- Takes torque from a brass wheel and drives a hardened steel one, in a servo that often stalls.
- It turns on a fixed, hardened 2.0 mm pin. Datum is its lower end; a plastic post lies 0.1 mm below, a bush face 5.1 mm above.
- Brass wheel: pressed on from 0 to 2.2 mm, bore 4.0 mm.
- Driven wheel: 49 teeth, module 0.3, 20 degrees, shift -0.45, centres 9.3 mm, from 2.6 to 5.0 mm.
- 0.17 N m at stall, about 88 N at the teeth; 668 rpm unloaded. Greased.
- Tilting on the pin would load one end of the teeth.
- 30,000 a year.

The centres give 2 x 9.3 / 0.3 - 49 = 13 teeth, shifted +0.45 to match the wheel.

Some 88 N on a 2.4 mm face of such small teeth presses the flanks hard, by estimate near 1,630 MPa. Steel as bought at 30 HRC bears about 1,230, so this pinion is hobbed soft and then hardened to 54 HRC.

The teeth run the whole 5 mm. Over the lower 2.2 mm they are turned down to 4.04 mm, so that their tips bite into the brass wheel's bore. This locks the two without a key, in any position.

Pin play decides how far the gear can tilt. The bore is therefore sized last, after hardening, to 2.02 mm, and uses the full length between post and bush. The press closes it a little, and it still turns freely. Between bore and tooth root 0.7 mm of steel remains.

The model, in build123d:

```python
"""Second pinion."""

from math import acos, cos, pi, radians, sin, tan
from typing import NamedTuple
from build123d import *

DECK_Z = 27.4


class Gear(NamedTuple):
    module: float
    teeth: int
    shift: float
    backlash: float = 0.02
    pressure_angle: float = 20

    @property
    def pitch_r(self):
        return self.module * self.teeth / 2

    @property
    def tip_r(self):
        return self.pitch_r + self.module * (1 + self.shift)

    @property
    def root_r(self):
        return self.tip_r - 2.25 * self.module


PINION_2 = Gear(0.3, 13, 0.45)
END_PLAY = 0.1
GEAR_GAP = 0.4
BREAK = 0.1
SMALL_LEAD_IN = 0.2
FACE_1 = 1
FACE_2 = 1.2
FACE_3 = 2.4
FACE_4 = 4.8
BORE_2 = 4
BORE_LEAD_IN = 0.15
STUB_PRESS = 0.04  # inside the brass wheel the teeth are turned down to this much over its bore, and bite like a knurl
HAT_WEB = 2.2
PINION_2_BORE = 2.02  # sized last, after hardening; the brass wheel's press closes it a little, and more play would let the gear tilt
BUSH_PROUD = 0.2
GEAR_1_Z = DECK_Z + BUSH_PROUD + END_PLAY
WHEEL_2_Z = GEAR_1_Z + FACE_1 + GEAR_GAP
GEAR_3_Z = WHEEL_2_Z + FACE_2 + GEAR_GAP
WHEEL_4_Z = GEAR_3_Z + END_PLAY
WHEEL_3_Z = WHEEL_4_Z + FACE_4 + GEAR_GAP
GEARS_TOP = WHEEL_3_Z + FACE_3
HAT_TOP = WHEEL_3_Z - GEAR_GAP
PINION_2_Z = HAT_TOP - HAT_WEB
PINION_2_L = GEARS_TOP - PINION_2_Z


def level(z):
    return Plane.XY.offset(z)


def turned(points):
    """Half the section of a round piece, from (radius, height) corners."""
    with BuildSketch(Plane.XZ) as section:
        with BuildLine():
            Polyline(*points, close=True)
        make_face()
    return section.sketch


def tooth_gaps(gear, z=0):
    """The gaps between involute teeth; a tooth points along +x."""
    angle = radians(gear.pressure_angle)
    base_r, outer_r = gear.pitch_r * cos(angle), gear.tip_r + 0.1 * gear.module
    thickness = gear.module * (pi / 2 + 2 * gear.shift * tan(angle)) - gear.backlash

    def flank_point(r):
        roll = acos(min(base_r / r, 1))
        half_gap = pi / gear.teeth - thickness / (2 * gear.pitch_r) - (tan(angle) - angle) + (tan(roll) - roll)
        return r * cos(half_gap), r * sin(half_gap)

    start_r = gear.root_r + 0.25 * gear.module
    flank = [flank_point(start_r + (outer_r - start_r) * k / 5) for k in range(6)]
    other = [(x, -y) for x, y in flank]
    with BuildSketch() as gap:
        with BuildLine():
            Spline(*flank)
            ThreePointArc(flank[0], (gear.root_r, 0), other[0])
            Spline(*other)
            Polyline(other[-1], (outer_r + gear.module, 0), flank[-1])
        make_face()
    with BuildSketch(level(z)) as gaps:
        with PolarLocations(0, gear.teeth, start_angle=180 / gear.teeth):
            add(gap.sketch)
    return gaps.sketch


pinion = PINION_2
length = PINION_2_L
stub = HAT_WEB
wheel_bore = BORE_2
pin_bore = PINION_2_BORE

low, tip, bore = (wheel_bore + STUB_PRESS) / 2, pinion.tip_r, pin_bore / 2
with BuildPart() as body:
    revolve(turned([(bore, 0), (low - SMALL_LEAD_IN, 0), (low, SMALL_LEAD_IN), (low, stub), (tip, stub), (tip, length - BREAK), (tip - BREAK, length), (bore, length)]), Axis.Z)
    chamfer(body.edges().filter_by(GeomType.CIRCLE).group_by(SortBy.RADIUS)[0], BORE_LEAD_IN)
    extrude(tooth_gaps(pinion), length, dir=(0, 0, 1), mode=Mode.SUBTRACT)

result = body.part
```
